Please design the cover of a kettle's filling mouth. Heights are from the flat ring on which it rests; radii are from the axis.

The ring surrounds a mouth of radius 55 and lies in a recess of radius 60.5. A separate thin skirt, which holds the cover in the mouth, has to be fixed to this piece for good. It has a flange 0.35 mm thick that ends at radius 59.35. A knob with a flat foot of radius 11.2 stands in the centre, held by an M4 screw from below.

The spout lies in one direction and the handle passes overhead in the same plane. Air must get in while the kettle pours, and a little steam may escape, but not at the hand. The knob is pulled with up to 10 N. Fingers touch the edge. It is polished, and 20,000 are made yearly.

I press this from 0.5 mm 304 stainless as a shallow dome, 8.5 mm high. The crown stiffens thin sheet against drumming. Its centre stays flat to a radius of 11.7 mm, just enough for the knob's foot, with a 4.5 mm hole for the screw.

The edge is rolled under and shut over the skirt's flange. That holds the skirt without welding on a polished face, and leaves a rounded edge for the fingers. Closed, the seam is 1.35 mm high: two thicknesses of lid and one of flange. At 120 mm across it sits in the recess with 0.5 mm to spare a side.

The vent is a 3 mm hole in a small raised boss, 42 mm from the centre and 120 degrees round from the spout. There it is on the high side when the kettle tilts, so it draws air, and it is off the plane of the handle and hand. Nothing keys the lid, so the user has to put it in that way round.

The part in CadQuery (millimetres):

```python
"""Lid."""

from math import copysign
import cadquery as cq

LID_R, LID_H, SEAM_W, SEAM_BLEND, CROWN_R, CROWN_BLEND = 60, 8.5, 2.5, 2, 34, 150
VENT_R, VENT_Z, VENT_ANGLE, VENT_DOME = 42, 7, 120, 14
LID_T, SEAM_BEND, VENT_D, SCREW_HOLE = 0.5, 0.65, 3, 4.5  # the hole clears M4
SKIRT_T = 0.35
SEAM_H = 2 * LID_T + SKIRT_T


def profile(rows):
    """The face inside an outline, which is rows of (r, z, radius of that corner)."""
    points = [row[:2] for row in rows]
    face = cq.Sketch().polygon([*points, points[0]])
    for r, z, radius in rows:
        if radius:
            face = face.vertices(cq.selectors.NearestToPointSelector((r, z, 0))).fillet(radius).reset()
    return face


def inset(rows, distance):
    """The outline that runs parallel to another, on its left."""
    points = [cq.Vector(*row[:2]) for row in rows]
    ways = [(b - a).normalized() for a, b in zip(points, points[1:])]
    moved = []
    for (*_, radius), point, before, after in zip(rows, points, ways[:1] + ways, ways + ways[-1:]):
        corner = point + cq.Vector(0, 0, distance).cross(before + after) * (1 / (1 + before.dot(after)))
        moved.append((corner.x, corner.y, radius - distance * copysign(1, before.cross(after).z) if radius else 0))
    return moved


def solid_section(rows):
    """The face between an outline and the axis."""
    return profile([*rows, (0, rows[-1][1], 0)])


CROWN = [(0, LID_H, 0), (CROWN_R, LID_H, CROWN_BLEND), (LID_R - SEAM_W, SEAM_H, SEAM_BEND)]
LID = [*CROWN, (LID_R, SEAM_H, SEAM_BEND), (LID_R, 0, SEAM_BEND), (LID_R - SEAM_W, 0, 0)]


def lid_form(rows, depth):
    """The solid lid with the dome of its vent: the outside of its sheet at depth 0, the inside at LID_T."""
    form = (
        cq.Workplane("XZ")
        .placeSketch(solid_section(inset(rows, -depth)))
        .revolve(360, (0, 0, 0), (0, 1, 0))
    )
    above_seam = cq.Workplane(origin=(0, 0, SEAM_H)).box(
        2 * LID_R, 2 * LID_R, LID_H, centered=(True, True, False)
    )
    dome = (
        cq.Workplane(origin=(0, 0, VENT_Z - VENT_DOME))
        .polarArray(VENT_R, VENT_ANGLE, 360, 1)
        .sphere(VENT_DOME - depth)
        .intersect(above_seam)
    )
    return form.union(dome)


# Its edge is rolled shut over the skirt's flange
opening = cq.Workplane("XY").circle(LID_R - SEAM_W).extrude(LID_T)
screw_hole = cq.Workplane("XY").circle(SCREW_HOLE / 2).extrude(2 * LID_H)
vent = (
    cq.Workplane("XY")
    .polarArray(VENT_R, VENT_ANGLE, 360, 1)
    .circle(VENT_D / 2)
    .extrude(2 * LID_H)
)
lid = (
    lid_form(LID, 0)
    .cut(lid_form(LID, LID_T))
    .cut(opening)
    .cut(screw_hole)
    .cut(vent)
)

result = lid
```
